A robot wrist housing, made of two crossing barrels about 70 mm across, is open at its outer corner so that a drive board can be reached, and this part closes the opening. From the crossing of the axes, x toward the output and z toward the neck, the opening's edge runs at x 22 below z −8, steps along z −8 to x −14, and rises there to z 32, with 8 mm corner radii and 1.2° of draft from the middle plane. Inside, a carrier's face at x −19 has M3 threads 7 mm deep at y ±22, z 0, and on it lies a round board 56 mm across with 9 mm notches at those screws. Coffee splashes must stay out, with the help of a foam strip 1.7 mm thick when free; 120 are needed a year.

The shape is a thin shell with a stepped edge and two deep posts. For 120 a year I print it in PA12 powder, which needs no mould, and paint it.

The shell continues the housing's 70 mm barrel, is 2.5 mm thick and ends 36 mm behind the crossing, with its back edge rounded to 14 mm. Inside it leaves 4.5 mm round the board.

Its edge keeps 1.2 mm from the housing all along the step. That squeezes the 1.7 mm foam by 0.5, or nearly a third.

Two posts, 8 mm across, pass through the board's notches and seat on the carrier, so the screws press on the carrier and not on the board. Each post has a 3.5 mm floor under a 5.9 mm bore for the screw's head. An M3 × 10 screw then engages 6.5 of the 7 mm of thread.

The model, in build123d:

```python
"""Wrist cap."""

from functools import cache
from math import cos, radians, sin
from types import SimpleNamespace
from build123d import *

X = Vector(1, 0, 0)
Y = Vector(0, 1, 0)
CUT = Mode.SUBTRACT
CLEAR = {2.5: 2.9, 3: 3.4, 4: 4.5, 5: 5.5, 6: 6.6, 8: 9, 10: 11}
COVER_WALL = 2.5
CAP_GAP = 1.2
RING_PILOT = 3.5
SEAM_GAP = 1
SHIELD_T = 3
CARRIER_PCD = 44
CARRIER_T = 7
CAP_FLOOR = 3.5


def polar(d, count, start=0):
    return [(d / 2 * cos(radians(start + k * 360 / count)), d / 2 * sin(radians(start + k * 360 / count))) for k in range(count)]


def joint_size(**sizes):
    j = SimpleNamespace(**sizes)
    j.face = j.ring_w - RING_PILOT  # end of the housing link
    j.skirt = j.face - SEAM_GAP  # end of the driven link
    j.shield = j.spline + j.spline_w
    j.motor = j.shield + SHIELD_T
    j.bearing_1 = j.shield + 0.5
    j.stator = j.shield + 7
    j.bearing_2 = j.stator + j.stator_l + 1
    j.brake = j.bearing_2 + 8
    j.carrier = j.brake + j.brake_t
    j.board = j.carrier + CARRIER_T
    j.ring_holes, j.out_holes, j.dowel = polar(j.ring_pcd, 6, 30), polar(j.out_pcd, 6), polar(j.out_pcd, 3, 30)[:2]
    j.keepers, j.stack_pin = polar(j.out_pcd, 2, 90), polar(j.ring_pcd, 1)
    j.brake_holes = polar(j.brake_pcd, 3)
    j.lead_at = (0, (j.stator_d - j.lead_pocket - 1) / 2)
    j.lead_bush = (j.motor_d - j.lead_pocket) / 2 - j.lead_at[1]
    return j


J14 = joint_size(size=14, barrel=70, ring_d=55, ring_w=16.5, inner_d=34, seal_d=63, ring_pcd=44, ring_screw=(3, 40), out_pcd=22, out_screw=(3, 30), plate=6, boss=5,
                 cup_d=35.5, pilot_d=38, spline_d=50, spline=31, spline_w=6, stator_d=38, rotor_d=24, stator_l=14, motor_d=50, motor_flange=0, lead_pocket=5,
                 brake_t=10, brake_pcd=44, brake_torque=0.6, motor_torque=0.23, watts=70, rated=10, peak=28)
CAP_POSTS = polar(CARRIER_PCD, 2)
WRIST = SimpleNamespace(j=J14, front=65, neck=49, back=36, edge=14, blend=12, cap=[(22, -55), (22, -8, 8), (-14, -8, 8), (-14, 32, 8), (-62, 32), (-62, -55)])


def outline(points, plane=Plane.XY):
    """A polygon; a third number rounds that corner."""
    with BuildSketch(plane) as sketch:
        Polygon(*[p[:2] for p in points], align=None)
        for p in points:
            if len(p) > 2 and p[2]:
                fillet(sketch.vertices().sort_by_distance((*p[:2], 0))[0], p[2])
    return sketch.sketch


def circles(points, d, plane):
    with BuildSketch(plane) as sketch:
        with Locations(*points):
            Circle(d / 2)
    return sketch.sketch


def pins(points, d, a, b, plane=Plane.XY, mode=Mode.ADD):
    extrude(circles(points, d, plane.offset(a)), b - a, dir=plane.z_dir, mode=mode)


def holes(points, d, a, b, plane=Plane.XY):
    pins(points, d, a, b, plane, CUT)


def spin(profile, plane=Plane.XY, mode=Mode.ADD):
    """Revolves (radius, height) points about the plane's z."""
    revolve(outline(profile, Plane(plane.origin, plane.x_dir, -plane.y_dir)), Axis(plane.origin, plane.z_dir), mode=mode)


AXIS = [(0, 0)]
SIDE = Plane.YZ  # (y, z) outlines, drawn along x
FRONT = Plane.XZ  # (x, z) outlines, drawn toward -y


def barrel_plane(h):
    return Plane((h.front, 0, 0), Y, -X)


def corner_skin(h, inset=0, stock=0, blend=True):
    """A barrel with a rounded back, and a neck that sweeps into it."""
    j, r = h.j, h.j.barrel / 2 - inset
    front, top, bend = h.front - j.face + stock, h.neck + j.skirt + stock, j.barrel / 2 + h.blend
    with BuildPart() as part:
        spin([(0, inset - h.back), (r, inset - h.back, h.edge - inset), (r, front), (0, front)], SIDE)
        spin([(0, 0), (r - 0.8, 0), (r, top), (0, top)])
        if blend:
            revolve(circles(AXIS, 2 * r - 2.4, Plane.XY.offset(bend)), Axis((bend, 0, bend), -Y), 90)
    return part.part


def cap_room(h, gap=0):
    """The corner that the cap takes, drafted from the middle plane, y = 0."""
    with BuildPart() as part:
        section = offset(outline(h.cap, FRONT), -gap, kind=Kind.INTERSECTION, mode=Mode.PRIVATE) if gap else outline(h.cap, FRONT)
        extrude(section, h.j.barrel / 2 + 8, both=True, taper=1.2)
    return part.part


def corner_cap(h):
    plane, j = barrel_plane(h), h.j
    add(corner_skin(h, blend=False))
    with BuildPart(mode=Mode.PRIVATE) as room:
        add(corner_skin(h, COVER_WALL, blend=False))
        holes(CAP_POSTS, 8, j.board, j.board + 60, plane)
    add(room.part, mode=CUT)
    add(cap_room(h, CAP_GAP), mode=Mode.INTERSECT)
    holes(CAP_POSTS, CLEAR[3], j.board, j.board + CAP_FLOOR, plane)
    holes(CAP_POSTS, 5.9, j.board + CAP_FLOOR, j.board + 60, plane)


@cache
def make_wrist_cap():
    with BuildPart() as part:
        corner_cap(WRIST)
    return part.part


result = make_wrist_cap()
```
